Upper half of a blotting cassette: pressed down onto the loaded lower half, then wedged with it in a tank, plugs upward. Buffer is poured in at the plug end.

Millimetres; x from the centre, y toward the closed end, z from the lower half's soles.
- Lower half: flange at z 28, 105 wide, R16.3; guides 3 inside x ±52.2 and y 111.5, those at the sides at y 16.6, 30.3, 48.8, 67.3 and 85.8. A gasket lies in a groove 1.1 to 2.9 inside the same lines; its soft lip stands 0.7 proud of the flange. Hooks at x ±30.2, 8.9 wide, barbs to y 117.1 at z 37.6.
- Tank: floor at y 119; rear wall 52.6 from the soles at y 79.5.
- Electrode, 0.6 thick: x ±45.2, y 21.2 to 106.3, underside z 43.
- Two arms, x 32 to 38 on each side, lead from it to its eyes, which sit on M3 plug studs at x ±43.5, z 39.1, against y 6.5; plug shoulders at y 0; washers and nuts behind.
- Loads: 50 N pressing, 60 N thumb, 90 N from the tank, 15 N along a plug.
- 20% methanol buffer.
- 6,000 yearly.

I mould it in PC, with a cover of 2.4 mm and a skirt of 2.7 mm whose flat rim lands on the flange. The skirt clears the guides by 0.3 mm.

Two hollow ramps rise from the cover to z 52.8, which is 0.2 mm more than the tank leaves, so its wall presses the halves together. Two loops reach to y 119 and stand on the tank's floor. Each has a ramp inside that bends the hook aside, and a ledge at z 37.4 that catches the barb with 0.2 mm of play.

At the plug end a ribbed dome takes the thumb. It is hollow, with a 2.2 mm wall, and buffer is poured in under it. Each plug stud passes a boss and a 2 mm bulkhead. Behind that, ribs form a slot 5.66 mm wide that keeps a 5.5 mm nut from turning, since no spanner fits there. One slide forms both plug pockets. Four lugs are heat-staked over the electrode's far edge.

The model, in CadQuery:

```python
"""Anode shell. Four lugs on the end wall are heat-staked over the plate's edge."""

from math import radians, sqrt, tan
import cadquery as cq

HALF, END, CORNER = 52.2, 111.5, 16  # outline at the seal
RIM, TOP = 28, 46  # heights of the seal and of the cover
WALL, SKIRT, DRAFT = 2.4, 2.7, 1
ROOT_R = WALL / 2  # in the corners between walls
FLARE = 0.3  # what the draft adds to a wall between cover and rim
SLOPE = tan(radians(DRAFT))
CEILING = TOP - WALL
PITCH = 18.5
END_RIBS = [k * PITCH for k in (-1.5, -0.5, 0.5, 1.5)]
LOOP_X, LOOP_W, LOOP_END, LOOP_WALL = 30.2, 13.4, 119, 1.5
STOP_Y, STOP_W = 20.2, 1.6  # ribs that end the blot area
RING, STROKE, RIB_W, RELIEF = 11.6, 1.3, 2, 0.7  # polarity signs and grip ribs
LEDGE_Y, LEDGE_Z = END + 4.8, 37.4  # the edge of the ledge in each loop, on which a hook catches
M3_CLEAR, NUT_TRAP = 3.4, 5.66  # ISO 273 hole; slot for an ISO 4032 nut
NUT_SEAT, WASHER_SEAT = 3.25, 3.6  # from a screw's axis to where its nut and washer lie when dropped in
FRONT, SHOULDER_Z, SKIRT_Y, EDGE_R = 1.5, 32.4, 12, 1.8
BULKHEAD = (4.5, 6.5)  # the wall that carries the plugs
POCKET_X, POCKET_TOP, BOSS = 49.3, 44, 7.6
PLUG_X, PLUG_Z = 43.5, 39.1
GRIP_HALF, GRIP_Z, GRIP_Y, GRIP_LEAN = 36.7, 35.3, -4.5, 10
SILL_SLOT = (2.8, 4.7, 34.2)  # y from, y to, top of the slot that cores the sill under each boss
GUSSET, GUSSET_TOP, GUSSET_END = 2.2, 47, 18
DOME, DOME_R, DOME_WALL = (0, -10, 13.4), 44, 2.2
CRESCENT_Y, CRESCENT_R = -26.2, 43  # the curved wall behind the dome
DOME_RIBS = [(-2.8, 7.2, 26.5), (2.7, 7.5, 24.5), (8.3, 4, 21), (13.5, -15, 15)]  # y, x from, x to
PLUS_Y = 1.2
RAMP_BASE, RAMP_CREST, RAMP_TOP = (39.5, 57, 87), (44.7, 63, 79.5), 52.8  # inner x, y from, y to
LUG_W, LUG_L, SIDE_RIBS = 1.6, 2.3, (-0.5, 0.5, 3.5)  # side ribs: in pitches from GUIDE_Y, between the lower half's guides
BAFFLE_X, BAFFLE_Y, BAFFLE_Z, BAFFLE_T = 38.6, 11.6, 36.2, 1.3
JAW_L = 3.4  # two jaws on each baffle keep the plug's nut from turning
BACK = 24.4
GUIDE_Y = 30.3
SHEET = 0.6
ANODE_END = 106.3
ANODE_ARM = (32, 38)
EYE = 7.6
STAKE_H = 1


def outline(inset, front):
    """The module's plan, round at the closed end."""
    back = END - inset
    return (
        cq.Sketch()
        .push([(0, (front + back) / 2)])
        .rect(2 * (HALF - inset), back - front)
        .reset()
        .vertices(">Y")
        .fillet(CORNER - inset)
        .reset()
    )


def block(x0, x1, y0, y1, z0, z1, taper=0):
    """A box that starts at z0 and narrows toward z1."""
    base = cq.Plane(((x0 + x1) / 2, (y0 + y1) / 2, z0), (1, 0, 0), (0, 0, 1 if z1 > z0 else -1))
    return cq.Workplane(base).rect(x1 - x0, y1 - y0).extrude(abs(z1 - z0), taper=taper)


def across(profile, x0, x1):
    """A side profile of (y, z) points, drawn out from x0 to x1."""
    return cq.Workplane("YZ", origin=(x0, 0, 0)).polyline(profile).close().extrude(x1 - x0)


def pair(body):
    return body.mirror("YZ", union=True)


def rib(length, thick, height, lead):
    """A drafted rib on z = 0 that reaches along +y, with a lead-in at its top."""
    fin = block(-thick / 2, thick / 2, -1, length, 0, height, DRAFT * 0.7)
    return fin.faces(">Z").edges(">Y").chamfer(lead)


def sign(y, z):
    """A polarity sign in its ring."""
    plane = cq.Workplane("XY", origin=(0, y, z))
    mark = plane.circle(RING / 2).circle(RING / 2 - STROKE * 0.8).extrude(DOME_R)
    bar = plane.slot2D(RING * 0.66, STROKE).extrude(DOME_R)
    upright = plane.slot2D(RING * 0.66, STROKE, 90).extrude(DOME_R)
    return mark.union(bar.union(upright))


def ball(radius):
    return (
        cq.Workplane("XY")
        .sphere(radius)
        .rotate((0, 0, 0), (0, 0, 1), 90)
        .rotate((0, 0, 0), (1, 0, 0), -90)
        .translate(DOME)
    )


def cone(radius, top_radius, height):
    """A cone on the crescent's axis, from the rim up."""
    return cq.Workplane(obj=cq.Solid.makeCone(radius, top_radius, height, cq.Vector(0, CRESCENT_Y, RIM)))


def grip_front(z):
    return GRIP_Y - (z - GRIP_Z) * tan(radians(GRIP_LEAN))


def grip_side(y):
    """Half the grip's width: it narrows toward the plugs' tips, for the slide."""
    return GRIP_HALF + (y - BULKHEAD[1]) * SLOPE


def gussets():
    """The two gussets and the wall that joins them to the dome's mouth."""
    side = [(grip_side(y) - GUSSET - 0.2, y) for y in (GRIP_Y + 0.7, GUSSET_END)] + [(grip_side(y), y) for y in (GUSSET_END, DOME[1])]
    return (
        cq.Workplane("XY", origin=(0, 0, GRIP_Z))
        .polyline([(-x, y) for x, y in side] + side[::-1])
        .close()
        .extrude(GUSSET_TOP - GRIP_Z, taper=DRAFT)
        .faces(">Z")
        .edges()
        .fillet(0.6)
    )


def boss_relief():
    """Cores the sill under a plug's boss."""
    return block(PLUG_X - BOSS / 2, PLUG_X + BOSS / 2, *SILL_SLOT[:2], SHOULDER_Z - 1, SILL_SLOT[2], DRAFT)


def loop_mouth():
    """A loop's bore below the ledge: its back is a ramp that bends the hook aside."""
    half = LOOP_W / 2 - LOOP_WALL - 0.2
    side = [(END + (z - RIM) * SLOPE / 2, z) for z in (LEDGE_Z, BACK)] + [(LOOP_END - LOOP_WALL, BACK), (LEDGE_Y, LEDGE_Z)]
    return block(LOOP_X - half, LOOP_X + half, END - 1, LOOP_END, BACK, TOP, DRAFT / 2).intersect(across(side, 0, HALF))


def loop():
    """A foot in the tank, and the socket of a hook; behind the flange it reaches past the rim."""
    plan = cq.Sketch().rect(LOOP_W, 2 * (LOOP_END - END)).vertices().fillet(2).reset()
    tube = (
        cq.Workplane("XY", origin=(LOOP_X, END, RIM))
        .placeSketch(plan)
        .extrude(TOP - RIM, taper=DRAFT / 2)
        .faces(">Z")
        .edges()
        .fillet(0.5)
    )
    foot = (
        cq.Workplane(cq.Plane((LOOP_X, END, RIM), (1, 0, 0), (0, 0, -1)))
        .placeSketch(plan)
        .extrude(RIM - BACK, taper=DRAFT)
    )
    depth = LOOP_END - END - LOOP_WALL
    bore = cq.Sketch().rect(LOOP_W - 2 * LOOP_WALL, depth).vertices().fillet(0.8).reset()
    socket = (
        cq.Workplane(cq.Plane((LOOP_X, END + depth / 2, TOP), (1, 0, 0), (0, 0, -1)))
        .placeSketch(bore)
        .extrude(TOP - LEDGE_Z, taper=DRAFT / 2)
    )
    return (
        tube.union(foot)
        .cut(across([(0, RIM), (END + 0.7, RIM), (END + 2.5, BACK), (0, BACK)], 0, HALF))
        .cut(loop_mouth())
        .cut(socket)
    )


def ramp(inset=0.0, foot=CEILING):
    """The wedge that bears on the tank; with an inset, the core that hollows it."""
    levels = []
    for z in (foot, RAMP_TOP - inset):
        x, y0, y1 = (a + (b - a) * (z - TOP) / (RAMP_TOP - TOP) for a, b in zip(RAMP_BASE, RAMP_CREST))
        levels.append((x + 1.25 * inset, HALF - (z - RIM) * SLOPE - 1.2 * inset - 0.05, y0 + 1.35 * inset, y1 - 1.35 * inset, z))
    (x0, x1, y0, y1, z0), (u0, u1, v0, v1, z1) = levels
    return (
        cq.Workplane("XZ")
        .polyline([(x0, z0), (x1, z0), (u1, z1), (u0, z1)])
        .close()
        .extrude(-END)
        .intersect(across([(y0, z0), (y1, z0), (v1, z1), (v0, z1)], 0, HALF))
        .edges("not <Z")
        .fillet(ROOT_R)
    )


def notch():
    """Where the cover gives way to the dome."""
    front = BULKHEAD[0] - FLARE
    return (
        cone(CRESCENT_R, CRESCENT_R + 20 * SLOPE, 20)
        .union(across([(0, RIM), (front, RIM), (front + 20 * SLOPE, RIM + 20), (0, RIM + 20)], -HALF, HALF))
        .intersect(block(GUSSET / 2 - GRIP_HALF, GRIP_HALF - GUSSET / 2, 0, END, RIM, 2 * TOP))
    )


def dome():
    """The grip's outside, with its ribs and plus sign."""
    cap = sign(PLUS_Y, GRIP_Z)
    for y, x0, x1 in DOME_RIBS:
        ribs = (
            cq.Workplane("XY", origin=(0, 0, GRIP_Z))
            .pushPoints([(x, y) for x in {(x0 + x1) / 2, -(x0 + x1) / 2}])
            .slot2D(x1 - x0, RIB_W)
            .extrude(DOME_R)
        )
        cap = cap.union(ribs)
    return (
        cap.intersect(ball(DOME_R + RELIEF))
        .faces("%SPHERE")
        .edges()
        .fillet(0.3)
        .union(ball(DOME_R))
        .intersect(block(-GRIP_HALF + 1.3, GRIP_HALF - 1.3, DOME[1] + 0.5, END, GRIP_Z, 2 * TOP))
    )


def scoop():
    """The hollow under the dome, through which buffer is poured; a second plus sign stands in it."""
    letters = sign(PLUS_Y - 2, TOP).cut(ball(DOME_R - DOME_WALL - RELIEF))
    return (
        cone(CRESCENT_R + 0.7, CRESCENT_R + 0.7 - 35 * SLOPE, 35)
        .intersect(ball(DOME_R - DOME_WALL))
        .cut(letters)
    )


def inside():
    """The room within the skirt, behind the bulkhead and the crescent wall."""
    plan = (
        outline(SKIRT, BULKHEAD[1] - FLARE)
        .push([(0, CRESCENT_Y)])
        .circle(CRESCENT_R + WALL, mode="s")
        .reset()
        .vertices("<Y")
        .fillet(1.2)
        .reset()
    )
    return (
        cq.Workplane("XY", origin=(0, 0, RIM))
        .placeSketch(plan)
        .extrude(CEILING - RIM, taper=DRAFT)
        .faces(">Z")
        .edges()
        .fillet(0.7)
    )


def anode_moulding():
    inner, cradle = GRIP_HALF - GUSSET, sqrt(WASHER_SEAT ** 2 - (NUT_TRAP / 2) ** 2)

    # cover and skirt, notched for the grip
    plan = outline(0, FRONT - FLARE).vertices("<Y").fillet(2.5).reset()
    shell = (
        cq.Workplane("XY", origin=(0, 0, RIM))
        .placeSketch(plan)
        .extrude(TOP - RIM, taper=DRAFT)
        .faces(">Z")
        .edges()
        .fillet(EDGE_R)
        .cut(notch())
    )
    notch_edges = cq.selectors.BoxSelector((-inner, 0, TOP - 0.01), (inner, STOP_Y, TOP + 0.01))
    shell = shell.edges(notch_edges).fillet(1)
    ramp_feet = cq.selectors.BoxSelector((-HALF, RAMP_BASE[1] - 1, TOP - 0.01), (HALF, RAMP_BASE[2] + 1, TOP + 0.01))
    shell = shell.union(pair(ramp())).edges(ramp_feet).fillet(ROOT_R)
    shell = shell.union(pair(loop()))

    # shoulder pockets and plug bosses
    shell = shell.cut(pair(block(inner, POCKET_X, 0, BULKHEAD[0], GRIP_Z, POCKET_TOP)))
    boss = (
        cq.Workplane("XZ", origin=(PLUG_X, BULKHEAD[0], PLUG_Z))
        .moveTo(-BOSS / 2, -BOSS / 2 - 0.4)
        .lineTo(BOSS / 2, -BOSS / 2 - 0.4)
        .lineTo(BOSS / 2, 0)
        .threePointArc((0, BOSS / 2), (-BOSS / 2, 0))
        .close()
        .extrude(BULKHEAD[0], taper=DRAFT)
    )
    shell = shell.union(pair(boss)).cut(pair(boss_relief()))

    # grip: gussets, end wall and dome
    shell = (
        shell.union(gussets())
        .union(dome())
        .cut(across([(grip_front(z), z) for z in (RIM, 2 * TOP)] + [(-40, RIM)], -HALF, HALF))
    )

    # inside
    for room in (inside(), scoop(), pair(ramp(WALL, CEILING - 2))):
        shell = shell.cut(room)
    shell = shell.cut(across([(-1, RIM), (-1, SHOULDER_Z), (BULKHEAD[1], SHOULDER_Z), (SKIRT_Y, RIM)], -HALF, HALF))
    shell = shell.cut(
        across([(DOME[1], RIM), (DOME[1], GRIP_Z), (BULKHEAD[0], GRIP_Z), (STOP_Y, CEILING - 1), (STOP_Y, RIM)], -GRIP_HALF, GRIP_HALF)
    )

    # seats of the plate's arms, baffles whose jaws hold the nuts and cradle the washers, stop rib, side ribs
    shell = (
        shell.union(pair(block(PLUG_X - EYE / 2, PLUG_X + EYE / 2, BULKHEAD[1] - 1, BULKHEAD[1] + 0.04, CEILING, PLUG_Z - EYE / 2, DRAFT / 2)))
        .union(pair(block(BAFFLE_X, PLUG_X, BAFFLE_Y, BAFFLE_Y + BAFFLE_T, CEILING, BAFFLE_Z, DRAFT / 2)))
        .union(pair(block(PLUG_X - 0.5, HALF - 1.5, BAFFLE_Y, BAFFLE_Y + BAFFLE_T, CEILING, RIM + 2, DRAFT / 2)))
    )
    for jaw in ((BAFFLE_X, PLUG_X - NUT_TRAP / 2), (PLUG_X + NUT_TRAP / 2, PLUG_X + NUT_TRAP / 2 + BAFFLE_T)):
        shell = shell.union(pair(block(*jaw, BAFFLE_Y - JAW_L, BAFFLE_Y + BAFFLE_T, CEILING, BAFFLE_Z, DRAFT / 2)))
        shell = shell.union(pair(block(*jaw, BULKHEAD[1] + SHEET + 0.1, BAFFLE_Y, CEILING, PLUG_Z + cradle, DRAFT / 2)))
    shell = shell.union(
        pair(block(PLUG_X - BAFFLE_T / 2, PLUG_X + BAFFLE_T / 2, BAFFLE_Y - JAW_L, BAFFLE_Y + 0.5, CEILING, PLUG_Z + NUT_SEAT, DRAFT))
    )
    shell = shell.union(block(0.5 - ANODE_ARM[0], ANODE_ARM[0] - 0.5, STOP_Y - STOP_W / 2, STOP_Y + STOP_W / 2, CEILING, CEILING - 2, DRAFT))
    side_rib = rib(2, 1.4, 10, 1.5).rotate((0, 0, 0), (0, 0, 1), -90).rotate((0, 0, 0), (0, 1, 0), 180)
    for k in SIDE_RIBS:
        shell = shell.union(pair(side_rib.translate((HALF - SKIRT, GUIDE_Y + k * PITCH, CEILING))))
    screws = (
        cq.Workplane("XZ")
        .pushPoints([(-PLUG_X, PLUG_Z), (PLUG_X, PLUG_Z)])
        .circle(M3_CLEAR / 2)
        .extrude(-BULKHEAD[1] - 0.1)
    )
    return shell.cut(screws)


under = CEILING - SHEET
shell = anode_moulding()
for x in END_RIBS:
    shell = shell.union(block(x - LUG_W / 2, x + LUG_W / 2, ANODE_END + 0.2, END - 1.5, CEILING, under - STAKE_H))
    shell = shell.union(block(x - LUG_W / 2, x + LUG_W / 2, ANODE_END + 0.2 - LUG_L, ANODE_END + 0.2, under, under - STAKE_H))

result = shell
```
